In a 96-channel pipetting head, this part shuts the piston seals into the cylinder block and hangs the head in its carriage. Datum: centre of its underside, y to the rear.
- Block below: 112 x 76 mm, O-rings around 3 mm pistons, 12 x 8 at 9 mm. Pistons may touch only the rings. Block and plate must register at (±45, 0), where the block has holes 4.1 mm wide and 6 mm deep for 4 mm pins. Its six M3 threads for the plate's screws are at x = 0 and ±45, y = ±27.
- Carriage floor: underside at z = 16, open between x = ±56.5. Two 4 mm pins hang 5 mm from it at (±66, 18).
- Two rails, 46 mm long, reach in to x = ±57 with their upper faces at z = 10. The head slides in on them from the front.
- A slat comes down to z = 16. Its M3 screw heads, 3 mm high, sit at x = 0 and ±45, y = ±27.
- Four 4 mm rods at (±27, ±18) move 13 mm. Their return springs, 6 mm outside, are then 11 mm long, ending at z = 14 under the rods' clips, which are 7 mm wide.
- Loads: 1,000 N up, 610 N down.
- Yearly: 200.

Two ears carry the head. They are 6 mm thick to fill the space between rails and floor, 46 mm wide, and reach to x = ±72. Picking up tips presses them against the floor. Even if an ear bore only at its end, 16 mm out, it would see 500 x 16 / (46 x 6² / 6) = 29 MPa. Notches 4.1 mm wide, open to the rear, meet the floor's pins as the head slides home.

Below the ears the body is 112 mm wide, which clears the rails by 1 mm a side.

The piston holes are 3.5 mm, so no rod rubs, yet the flat face still covers the O-rings. Their upper edges are countersunk to 4.6 mm.

The springs stand in wells 7.5 mm wide and 13 mm deep, over 3 mm of floor. Six counterbores, 7 mm deep, hold the plate's own M3 heads and, at the end of the stroke, the slat's above them, with 1 mm between.

Milled from 6061-T6 and black anodised.

The model, in build123d:

```python
"""Seal plate."""

from typing import NamedTuple
from build123d import *

UP, DOWN, RIGHT, LEFT, AFT, FORE = (0, 0, 1), (0, 0, -1), (1, 0, 0), (-1, 0, 0), (0, 1, 0), (0, -1, 0)
CUT = Mode.SUBTRACT
CLEARANCE = {3: 3.4, 4: 4.5, 5: 5.5, 6: 6.6}
COUNTERBORE = {3: 6.5, 4: 7.8, 5: 9.5, 6: 11}
WASHER = {4: (9, 4.3, 0.8), 5: (10, 5.3, 1)}
FOOT_H = 17
BASE_T = 18
DECK = FOOT_H + BASE_T
SHEET = 1.52
GAP = 0.5
BACK = 171
TOP = 678
BACK_IN = BACK - SHEET
FRONT_X = 98
FRONT_PLAY = 0.25
FIXING_X = 143
SLOT_Z = (183, 480)
FACE = -179
SEAM = -143
WALL = 3
BRACE_SCREW_Z = 617
WINDOW_Z = 545.5
SCREEN = (244, 160, 20)
SCREEN_BOSS = 8
HEAD_Y = -63
WELL = 9
STATION = 135
STATIONS = [STATION * (k - 1.5) for k in range(4)]
COLUMNS = [STATIONS[2] + WELL * k for k in range(1, 12)]  # one column of tips steps across the first plate
TRAY_Z = 78
PEDESTAL_H = 30
PEDESTAL_SEAT = 13
TRAY_RAIL_Y = 33
TRAY_BLOCK_X = 38
BAR_L = 480
BAR_H = 11.11
BAR_Y = -11
BAR_Z = TRAY_Z - BAR_H
TRAY_SENSORS = [(-64, 15), (-72, -1), (-88, 7)]
CODES = [(0, 1), (0, 2), (1, 2), (0,)]
COLUMN_CODE = (2,)
FLAGS = [(x, TRAY_SENSORS[k]) for x, code in zip(STATIONS + COLUMNS, CODES + [COLUMN_CODE] * len(COLUMNS)) for k in code]
CHANNELS = [(WELL * (i - 5.5), WELL * (j - 3.5)) for j in range(8) for i in range(12)]
HEAD, HEAD_R, EAR_X, EAR_W, EAR_T = (112, 76), 7, 72, 46, 6
BLOCK_Z = 237
BLOCK_H = 53
SEAL_PLATE_H = 16
SEAL_Z = BLOCK_Z + BLOCK_H
FLOOR_Z = SEAL_Z + SEAL_PLATE_H
PISTON_HOLE = 3.5
PISTON_LEAD = 4.6
BLOW_OUT = 2
EJECT = 13
SLAT_Z = FLOOR_Z + BLOW_OUT + EJECT
SLAT_T = 1.9
PISTON_PLATE, PISTON_PLATE_Z = (110, 76, 10), SLAT_Z + SLAT_T
RODS = [(x * WELL, y * WELL) for x in (-3, 3) for y in (-2, 2)]
HEAD_SCREWS = [(x * WELL, HEAD_Y + y * WELL) for x in (-5, 0, 5) for y in (-3, 3)]
ROD_D = 4
SPRING_WELL = (7.5, 13)
HEAD_PIN, PIN_L, PIN_PRESS, PIN_PLAY, PIN_OUT, BLOCK_PIN_X = 4, 12, 0.02, 0.1, 5, 5 * WELL
HEAD_PINS = [(-66, 18), (66, 18)]  # the head slides in from the front until the notches of its ears meet them
PLATE = 12
FRAME_TOP = SLOT_Z[1]
UPRIGHT_T = 15
UPRIGHT_Z = 150
LIP = 1.5  # rails, blocks and arms are pushed against milled edges of this height, which keep the nozzles level
ARM_X = 63
ARM_Z = FLOOR_Z + PLATE
ARM_TOP = 435
FLOOR_Y = (-110, -8)
SADDLE_Y = 58
LIFT_RAIL_X = 38
LIFT_RAIL_Z = 315
LIFT_BLOCK_Z = (330, 405)
SCREW_Y = 34
BRACKET_Z = 352
DRIVE_T = 15
DRIVE_X = 38
DRIVE_LEG = 11
MOTOR_Z = 558
BEARING_Z = FRAME_TOP + DRIVE_T
BEARING_HOLES = 29.7
MOTOR_HOLES = 47.14
MOTOR_FLANGE = 5
RAM_Z, RAM_H, RAM_FOOT, RAM_Y = PISTON_PLATE_Z + PISTON_PLATE[2], 63, 10, (-81, -29)
RAM_SCREW_X = 36
PUMP_RAIL_Z = 375
PUMP_BLOCK_Z = 364
HANGER_T = 10
BRIDGE_TOP = ARM_TOP + PLATE
BOARD = (130, 100, 1.6)
BOARD_Z = 390
BOARD_HOLES = (120, 90)
STANDOFF = 10
INLET_Z = 80
INLET_T = 1.9
INLET_Y = BACK_IN - GAP
POST_X = 34
POST_Y = -45
POST_Z = 515


class Guide(NamedTuple):
    """A miniature profile rail and its block."""
    rail_w: float
    rail_h: float
    height: float
    width: float
    length: float
    lift: float
    holes: tuple


class Nut(NamedTuple):
    """A flanged nut on a lead or ball screw."""
    d: float
    lead: float
    body: float
    length: float
    flange: float
    flange_t: float
    holes: float
    m: int


class Bolts(NamedTuple):
    """Like screws of one joint: their heads bear at the seats and point along way; the thread begins after the grip."""
    m: int
    length: float
    grip: float
    way: tuple
    seats: list
    standard: str = "ISO4762"


def corners(a, b, u=0, v=0):
    return [(u + i * a / 2, v + j * b / 2) for i in (-1, 1) for j in (-1, 1)]


def row(count, step, middle=0):
    return [middle + step * (k - (count - 1) / 2) for k in range(count)]


def level(spots, z):
    return [(x, y, z) for x, y in spots]


def both(x):
    return -x, x


MGN12C, MGN15H = Guide(12, 8, 13, 27, 34.7, 3, (15, 20)), Guide(15, 10, 16, 32, 58.8, 4, (25, 25))
PUMP_NUT = Nut(10, 2, 16, 20, 32, 5, 17, 3)
TRAY_HOLES, LIFT_HOLES, PUMP_HOLES = (0, *both(75), *both(175), *both(250)), row(7, 40), row(3, 40)
LIFT_RAIL_Y, HANGER_Y = SADDLE_Y + PLATE + MGN15H.height, RAM_Y[1] + MGN15H.height
UPRIGHT_Y = LIFT_RAIL_Y - LIP
BAY_Y, FRAME_X = UPRIGHT_Y + UPRIGHT_T, FRONT_X + PLATE
SUPPLY_Y, SUPPLY_HOLES = BAY_Y + INLET_T, (UPRIGHT_Z + 35, UPRIGHT_Z + 113)
TRAY_BLOCKS = [(x, HEAD_Y + y) for y in both(TRAY_RAIL_Y) for x in both(TRAY_BLOCK_X)]
LIFT_BLOCKS = [(x, z) for x in both(LIFT_RAIL_X) for z in LIFT_BLOCK_Z]
BOLTS = {  # those of frame, drives and head are set with thread lock, as are set and shoulder screws, nozzles and stripper rods
    "Frame screw": Bolts(6, 25, 11.5, DOWN, [(x, y, DECK - 11.5) for x in both(FRONT_X + PLATE / 2) for y in (14, 80, 146)]),
    "Pedestal screw": Bolts(5, 25, PEDESTAL_SEAT + WASHER[5][2], UP, level(corners(256, 44, 0, HEAD_Y), DECK + PEDESTAL_SEAT + WASHER[5][2])),
    "Upright screw L": Bolts(6, 25, PLATE, LEFT, [(-FRAME_X, UPRIGHT_Y + UPRIGHT_T / 2, z) for z in row(4, 90, 305)]),
    "Upright screw R": Bolts(6, 25, PLATE, RIGHT, [(FRAME_X, UPRIGHT_Y + UPRIGHT_T / 2, z) for z in row(4, 90, 305)]),
    "Drive plate screw": Bolts(6, 25, DRIVE_T, UP, [(x, y, BEARING_Z) for x in both(FRONT_X + PLATE / 2) for y in (SCREW_Y, 70)]),
    "Drive screw": Bolts(5, 20, 9.5, DOWN, level(corners(2 * DRIVE_X - DRIVE_LEG, 30, 0, SCREW_Y), BEARING_Z - 9.5)),
    "Bearing screw": Bolts(4, 20, 10, UP, level(corners(BEARING_HOLES, BEARING_HOLES, 0, SCREW_Y), BEARING_Z + 10)),
    "Lift motor screw": Bolts(4, 12, MOTOR_FLANGE, UP, level(corners(MOTOR_HOLES, MOTOR_HOLES, 0, SCREW_Y), MOTOR_Z + MOTOR_FLANGE)),
    "Lift rail screw": Bolts(3, 12, 5.5, FORE, [(x, LIFT_RAIL_Y - 5.5, LIFT_RAIL_Z + z) for x in both(LIFT_RAIL_X) for z in LIFT_HOLES]),
    "Lift block screw": Bolts(3, 12, 8.5, FORE, [(x, SADDLE_Y + 3.5, z) for at in LIFT_BLOCKS for x, z in corners(*MGN15H.holes, *at)]),
    "Bracket screw": Bolts(5, 16, 6.5, AFT, [(x, SADDLE_Y + 6.5, z) for x, z in corners(30, 18, 0, BRACKET_Z + 24)]),
    "Arm screw": Bolts(5, 16, 6.5, AFT, [(x, SADDLE_Y + 6.5, z) for x in both(ARM_X) for z in row(3, 48, (ARM_Z + ARM_TOP) / 2)]),
    "Floor screw": Bolts(5, 16, 6.5, DOWN, level(corners(2 * ARM_X, 64, 0, HEAD_Y), ARM_Z - 6.5)),
    "Bridge screw": Bolts(5, 20, PLATE, UP, level(corners(2 * ARM_X, 64, 0, HEAD_Y), BRIDGE_TOP)),
    "Hanger screw": Bolts(5, 20, PLATE, UP, [(x, HANGER_Y + HANGER_T / 2, BRIDGE_TOP) for x in both(25)]),
    "Pump rail screw": Bolts(3, 12, 5.5, FORE, [(0, HANGER_Y - 5.5, PUMP_RAIL_Z + z) for z in PUMP_HOLES]),
    "Pump block screw": Bolts(3, 20, 16.5, FORE, [(x, RAM_Y[1] - 16.5, z) for x, z in corners(*MGN15H.holes, 0, PUMP_BLOCK_Z)]),
    "Pump nut screw": Bolts(3, 12, PUMP_NUT.flange_t, UP, level(corners(PUMP_NUT.holes, PUMP_NUT.holes, 0, HEAD_Y), RAM_Z + RAM_H + PUMP_NUT.flange_t)),
    "Pump motor screw": Bolts(4, 12, MOTOR_FLANGE, UP, level(corners(MOTOR_HOLES, MOTOR_HOLES, 0, HEAD_Y), BRIDGE_TOP + MOTOR_FLANGE)),
    "Slat screw": Bolts(3, 8, SLAT_T, DOWN, level(HEAD_SCREWS, SLAT_Z)),  # at the end of the stroke their heads enter the seal plate's counterbores
    "Head screw": Bolts(3, 16, 9, UP, level(HEAD_SCREWS, SEAL_Z + 9)),
    "Tray rail screw": Bolts(3, 8, 3.5, DOWN, [(x, HEAD_Y + y, TRAY_Z - 3.5) for y in both(TRAY_RAIL_Y) for x in TRAY_HOLES]),
    "Tray block screw": Bolts(3, 20, 17, DOWN, [(x, y, DECK + PEDESTAL_H - 17) for at in TRAY_BLOCKS for x, y in corners(*MGN12C.holes, *at)]),
    "Bar screw": Bolts(3, 12, 8, DOWN, [(x, HEAD_Y + BAR_Y, TRAY_Z - 8) for x in (*both(BAR_L / 2 - 8), *both(BAR_L / 2 - 25))]),
    "Flag screw": Bolts(3, 5, 0, DOWN, [(at + x, HEAD_Y + y, TRAY_Z) for at, (x, y) in FLAGS]),
    "Supply screw": Bolts(3, 5, INLET_T, FORE, [(0, BAY_Y, z) for z in SUPPLY_HOLES]),
    "Supply plate screw": Bolts(4, 8, INLET_T, AFT, [(x, SUPPLY_Y, z) for x in both(55) for z in SUPPLY_HOLES], "ISO7380"),
    "Board screw": Bolts(3, 8, BOARD[2], AFT, [(x, BAY_Y + STANDOFF + BOARD[2], z) for x, z in corners(*BOARD_HOLES, 0, BOARD_Z)]),
    "Inlet screw": Bolts(3, 10, 2 + INLET_T, AFT, [(x, INLET_Y + 2, INLET_Z) for x in both(20)], "ISO7380"),
    "Inlet bracket screw": Bolts(4, 8, INLET_T, UP, [(x, INLET_Y - 18, DECK + INLET_T) for x in both(52)], "ISO7380"),
    "Front screw L": Bolts(4, 16, PLATE + FRONT_PLAY, LEFT, [(-FRAME_X, 14, z) for z in row(3, 165, 275)]),
    "Front screw R": Bolts(4, 16, PLATE + FRONT_PLAY, RIGHT, [(FRAME_X, 14, z) for z in row(3, 165, 275)]),
    "Side screw": Bolts(4, 16, 11.5, DOWN, [(x, y, DECK - 11.5) for x in both(FIXING_X) for y in (58, 122)]),
    # These three take no thread lock: eased by one turn, they let the hood lift off and the head slide out on its clamps
    "Hood screw": Bolts(4, 8, SHEET, FORE, [(x, FLOOR_Y[0], (ARM_Z + ARM_TOP) / 2) for x in both(ARM_X)], "ISO7380"),
    "Ram screw": Bolts(4, 20, RAM_FOOT + WASHER[4][2], UP, [(x, HEAD_Y, RAM_Z + RAM_FOOT + WASHER[4][2]) for x in both(RAM_SCREW_X)]),
    "Clamp screw": Bolts(4, 16, 7.5, DOWN, level(corners(155, 32, 0, HEAD_Y), FLOOR_Z - 7.5)),
    "Mast screw": Bolts(4, 8, SHEET, UP, [(POST_X + u, POST_Y, BRIDGE_TOP + SHEET) for u in (12, 22)], "ISO7380"),
    "Post screw": Bolts(4, 8, SHEET, FORE, [(-POST_X - u, -SHEET, POST_Z) for u in (12, 22)], "ISO7380"),
    "Screen screw": Bolts(4, 8, 2, AFT, [(x, FACE + WALL + SCREEN_BOSS + 2, z) for x, z in corners(200, SCREEN[1] + 16, 0, WINDOW_Z)], "ISO7380"),
    "Bezel screw": Bolts(4, 8, SHEET, AFT, [(x, SEAM + SHEET, 480) for x in both(FIXING_X)], "ISO7380"),
    "Brow screw": Bolts(4, 8, 2 * SHEET, AFT, [(x, SEAM + 2 * SHEET, BRACE_SCREW_Z) for x in both(FIXING_X)], "ISO7380"),
    "Brace screw": Bolts(4, 8, SHEET, AFT, [(x, SHEET, BRACE_SCREW_Z) for x in both(70)], "ISO7380"),
    "Back screw": Bolts(4, 8, SHEET, AFT, [(x, BACK, z) for x in both(FIXING_X) for z in row(3, 265, 340)], "ISO7380"),
    "Top screw": Bolts(4, 8, SHEET, UP, [(x, y, TOP) for y in (13, BACK - 13) for x in both(70)], "ISO7380"),
}
EAR_NOTCHES = [((x, y), (x, EAR_W / 2 + 3)) for x, y in HEAD_PINS]
PEDESTAL_AT, TRAY_AT, BAR_AT, BLOCK_AT, SEAL_AT, FLOOR_AT, SLAT_AT, PISTON_PLATE_AT, RAM_AT, BRIDGE_AT = (
    Vector(0, HEAD_Y, z) for z in (DECK, TRAY_Z, BAR_Z, BLOCK_Z, SEAL_Z, FLOOR_Z, SLAT_Z, PISTON_PLATE_Z, RAM_Z, ARM_TOP))


def facing(spot, way):
    """A place whose z points along way."""
    return Location(Plane(spot, x_dir=AFT if Vector(way).X else RIGHT, z_dir=way))


def disc(d, z0, z1, mode=Mode.ADD):
    with Locations((0, 0, (z0 + z1) / 2)):
        Cylinder(d / 2, z1 - z0, mode=mode)


def drill(spots, way, d, depth):
    """Holes that open toward way."""
    with Locations(*[facing(spot, way) for spot in spots]):
        disc(d, -depth, 0, CUT)


def countersink(spots, d):
    with Locations(*spots):
        Cone(0, d / 2, d / 2, align=(Align.CENTER, Align.CENTER, Align.MAX), mode=CUT)


def slots(runs, width, z0, z1):
    """Round-ended slots, each between two centres."""
    with BuildSketch(Plane.XY.offset(z0)) as plan:
        for start, end in runs:
            SlotCenterPoint((Vector(start) + end) / 2, end, width)
    extrude(plan.sketch, z1 - z0, dir=UP, mode=CUT)


def seats(name, at=Vector(), deeper=0):
    return [Vector(seat) - at - Vector(BOLTS[name].way) * deeper for seat in BOLTS[name].seats]


def clearance_holes(at, *names, sunk=0):
    for name in names:
        bolts = BOLTS[name]
        drill(seats(name, at), bolts.way, CLEARANCE[bolts.m], bolts.grip)
        if sunk:
            drill(seats(name, at, -sunk), bolts.way, COUNTERBORE[bolts.m], sunk)


notched = True

with BuildPart() as plate:
    with BuildSketch():
        RectangleRounded(*HEAD, HEAD_R)
    extrude(amount=SEAL_PLATE_H - EAR_T)
    with BuildSketch(Plane.XY.offset(SEAL_PLATE_H)) as flange:
        RectangleRounded(*HEAD, HEAD_R)
        Rectangle(2 * EAR_X, EAR_W)
        fillet([v for v in flange.vertices() if abs(abs(v.X) - HEAD[0] / 2) + abs(abs(v.Y) - EAR_W / 2) < 0.01], 6)
    extrude(amount=-EAR_T)
    drill(level(CHANNELS, SEAL_PLATE_H), UP, PISTON_HOLE, SEAL_PLATE_H)  # the pistons touch only their seals
    countersink(level(CHANNELS, SEAL_PLATE_H), PISTON_LEAD)
    drill(level(RODS, SEAL_PLATE_H), UP, ROD_D + 0.4, SEAL_PLATE_H)
    drill(level(RODS, SEAL_PLATE_H), UP, *SPRING_WELL)
    drill([(x, 0, 0) for x in both(BLOCK_PIN_X)], DOWN, HEAD_PIN - PIN_PRESS, PIN_L - PIN_OUT)
    clearance_holes(SEAL_AT, "Head screw", sunk=SEAL_PLATE_H)
    if notched:
        slots(EAR_NOTCHES, HEAD_PIN + PIN_PLAY, 0, SEAL_PLATE_H)

result = plate.part
```
